A small motor charges a circuit breaker's springs through a gear train. This is the first driver in that train, on the motor's own shaft.
- Motor: 30 W, 7200 rpm; knurled shaft 4 mm across, standing upright.
- Driven wheel: bronze, 40 teeth of module 0.8 and 20°, pitch radius about 16, horizontal axis. One turn of the motor must move it by one tooth. It can be hobbed to your lead angle.
- Distance from shaft to wheel axis: 20 to 22 mm, still open.
- Room along the shaft: it ends 6 below the wheel's axis, and the motor's flange is 20 above it.
- Load: 1 N m at most on the wheel, for about 4 s a charge.
- Greased under a cover; 12,500 charges.
- 4,000 a year.

One tooth a turn means a single-start thread. The pitch diameter is a compromise: a small one gives a steeper lead and less friction, but thins the wall over the shaft. At 9.6 mm the root is 7.6, which leaves 1.8 mm round the 4 mm bore. The lead is 2.52 mm and its angle 4.8°. The axes then lie 20.9 apart, within the range.

The worm is 14 long, flush with the shaft's end, and carries five and a half turns. It reaches 6 below the wheel's axis and 8 above it, so the mesh is covered.

At 7200 rpm the flanks slide at 3.6 m/s, while 1 N m on the wheel loads them with 62 N. That calls for a hard, smooth surface against the bronze, so I take 42CrMo4, nitrided.

Turning, threading and drilling in one holding keep thread and bore concentric. The bore is then ground 0.03 under the shaft, and the press fit carries the motor's 0.04 N m.

The model, in build123d:

```python
"""Worm. One right-hand start, with flanks of 20 degrees. z = 0 is its middle, 1 mm above the wheel's axis; there its groove faces +x, toward the wheel."""

from collections import namedtuple
from math import asin, degrees, pi, radians, tan
from build123d import *

Gear = namedtuple("Gear", "teeth module width helix", defaults=[0])
press = 0.03
slip = 0.2  # play of moulded and cut fits
flare = 0.5  # depth of the countersink that a riveted end fills
lay_pinion = Gear(17, 0.8, 5)
bush_flange = 1
gearbox_gap = 14
gears_span = gearbox_gap - 2 * bush_flange - slip
worm_d, worm_length, worm_module = 9.6, 14, 0.8
worm_wheel = Gear(40, worm_module, gears_span - lay_pinion.width, degrees(asin(worm_module / worm_d)))
worm_lead = pi * worm_d * tan(radians(worm_wheel.helix))
worm_root, worm_floor = worm_d - 2.5 * worm_module, 0.6  # diameter and width of the thread's floor
motor_shaft = (4, 29)


def outline(*corners):
    """A polygon of corners (u, v), or (u, v, radius) where they are round."""
    points = [c[:2] for c in corners]
    if sum(a[0] * b[1] - a[1] * b[0] for a, b in zip(points, points[1:] + points[:1])) < 0:
        points.reverse()
    with BuildSketch() as shape:
        Polygon(*points, align=None)
        for u, v, radius in (c for c in corners if len(c) == 3):
            fillet(shape.vertices().sort_by_distance((u, v, 0))[0], radius)
    return shape.sketch


def stepped(*steps, start=0, bore=0, edge=0.3, riveted=()):
    """The half section of a turned piece: steps (diameter, length) up the z axis. Its ends, 0 and 1, are broken, or flared where they are riveted."""
    points, z = [], start
    for d, length in steps:
        points += [(d / 2, z), (d / 2, z + length)]
        z += length

    def end(k, radius, level, inward):
        if k in riveted:
            return [(radius + flare, level), (radius, level + inward * flare)]
        return [(radius - edge, level), (radius, level + inward * edge)] if edge else [(radius, level)]

    return Plane.XZ * outline((bore / 2, start), *end(0, *points[0], 1), *points[1:-1], *reversed(end(1, *points[-1], -1)), (bore / 2, z))


SIDE = Plane.XZ
CUT = Mode.SUBTRACT
threaded = True

root, depth, turns = worm_root / 2, 2.5 * worm_module, round(worm_length / worm_lead / 2) + 1
halves = ((root, worm_floor / 2), (root + depth, worm_floor / 2 + depth * tan(radians(20))))
with BuildPart() as groove:
    with BuildLine() as path:
        Helix(worm_lead, worm_lead, root)
    sweep(SIDE * outline(*halves, *[(r, -half) for r, half in reversed(halves)]), path.line, is_frenet=True)
with BuildPart() as worm:
    revolve(stepped((worm_d + 2 * worm_module, worm_length), start=-worm_length / 2, bore=motor_shaft[0] - press, edge=0.8), Axis.Z)
    if threaded:
        for k in range(-turns, turns):
            add(Pos(0, 0, k * worm_lead) * groove.part, mode=CUT)

result = worm.part
```
